A pool cleaner's upper shell is held to its tray at the nose by this part, and by catches at the tail. 30,000 are needed a year.

Datum: x from the middle plane, y rearward from the tip of the shell's rim, z up from the floor (mm).

- Shell: two Ø6.5 bosses with Ø2.3 pilot holes at x ±17.5, y 10; their faces look down at z 74. The shell's inner wall is at y 3 in the middle and y 4 at x ±20.
- Tray: an upright wall, 23 wide, from y 7 to 9.8, with a window 15.2 wide. The window's floor is at z 69.5. Its roof is at z 74.05 at y 7 and falls 25° rearward. Ribs inside the tray's rim let the shell shift forward by 0.25 at most.
- Lifting the full cleaner pulls the tray down on this part with 60 N.
- It must leave the window as the shell's tail is raised 15° about y 0.4, z 55.
- Chlorinated water.

The part has to hold 60 N, yet swing free when the tail is raised. A toe 14 wide and 3.5 thick reaches 4 mm through the tray's window, 0.9 past its wall. Its top falls 25° toward the tip, parallel to the window's roof. A level top would strike the roof as soon as the shell tilted. The toe narrows by 2 mm on each side at its tip, so that it finds the window.

Two ears take screws into the bosses. Between them the load is bridged by an upright plate, 2.4 thick and 11 deep: 60 × 35/4 = 525 N mm on 48 mm³ is 11 MPa. At the toe's root, 60 N at 3.1 mm gives 6.5 MPa. The sloping roof also pushes the toe forward, without friction by 60 × tan 25° = 28 N; the tray's ribs keep the shell from giving way. This bends the plate across its thin side: beside the toe, 10.5 mm from each screw, 30 × 10.5/48 + 14 × 10.5/10.6 makes 20 MPa. ASA yields at about 45 MPa, so it carries all of these, and it stands the water.

It is injection moulded and parted along its top, and the tool needs no slides. Plate and ears are drafted. The toe's sides and tip and the screw holes are drawn straight; they should get 1° before the tool is made, which changes them by only 0.06 mm over their 3.5 mm.

The part in build123d (millimetres):

```python
"""Nose hook. Its toe stands high over the rim, so that it swings out of the tray's staple as the shell's tail is lifted."""

from math import radians, tan
from build123d import *

DRAFT = 1.0
CLEAR = 3.3
HOOK_Z = 74
HOOK_T = 3.5
HOOK_SCREW_X = 17.5
HOOK_SCREW_Y = 10
TOE_W = 14
TOE_L = 4
TOE_RAMP = 25
STAPLE_Y = 7


def slope(angle):
    return tan(radians(angle))


def pad(width, length, radius, z0, z1, at=(0, 0), draft=DRAFT):
    """A round-cornered block that has its sizes at z0 and narrows toward z1 by its draft."""
    with BuildPart() as block:
        with BuildSketch(Plane.XY.offset(z0)):
            with Locations(at):
                RectangleRounded(width, length, radius) if radius else Rectangle(width, length)
        extrude(amount=z1 - z0, taper=draft)
    return block.part.solid()


def post(d, z0, z1, at=(0, 0), draft=0.0):
    """A round post or core pin of diameter d at its tip z1, growing toward its root z0 by its draft."""
    base = Plane((*at, z0), x_dir=(1, 0, 0), z_dir=(0, 0, z1 - z0))
    if not draft:
        return Solid.make_cylinder(d / 2, abs(z1 - z0), base)
    return Solid.make_cone(d / 2 + abs(z1 - z0) * slope(draft), d / 2, abs(z1 - z0), base)


HOOK_SCREWS = [(side * HOOK_SCREW_X, HOOK_SCREW_Y) for side in (-1, 1)]

low, face, tip = HOOK_Z - HOOK_T, STAPLE_Y - 0.3, STAPLE_Y - 0.3 + TOE_L
with BuildPart() as hook:
    add(pad(2 * HOOK_SCREW_X + 6, 2.4, 0.5, HOOK_Z, HOOK_Z - 11, (0, face - 1.2), 0.6))
    add([pad(9, 9.5, 2, HOOK_Z, low, (x, y - 0.75)) for x, y in HOOK_SCREWS])
    with BuildPart():
        with BuildSketch(Plane.YZ):
            Polygon((face - 1, low), (tip - 0.5, low), (tip, low + 0.5), (tip, HOOK_Z - TOE_L * slope(TOE_RAMP)), (face, HOOK_Z), (face - 1, HOOK_Z), align=None)
        extrude(amount=TOE_W, both=True)
        with BuildSketch(Plane.XY.offset(HOOK_Z)):  # the toe narrows, to find the staple
            Polygon((-TOE_W / 2, face - 1), (TOE_W / 2, face - 1), (TOE_W / 2, face + 1.5), (TOE_W / 2 - 2, tip + 0.1), (2 - TOE_W / 2, tip + 0.1), (-TOE_W / 2, face + 1.5), align=None)
        extrude(amount=-HOOK_T, mode=Mode.INTERSECT)
    add([post(CLEAR, low, HOOK_Z, at) for at in HOOK_SCREWS], mode=Mode.SUBTRACT)

result = hook.part
```
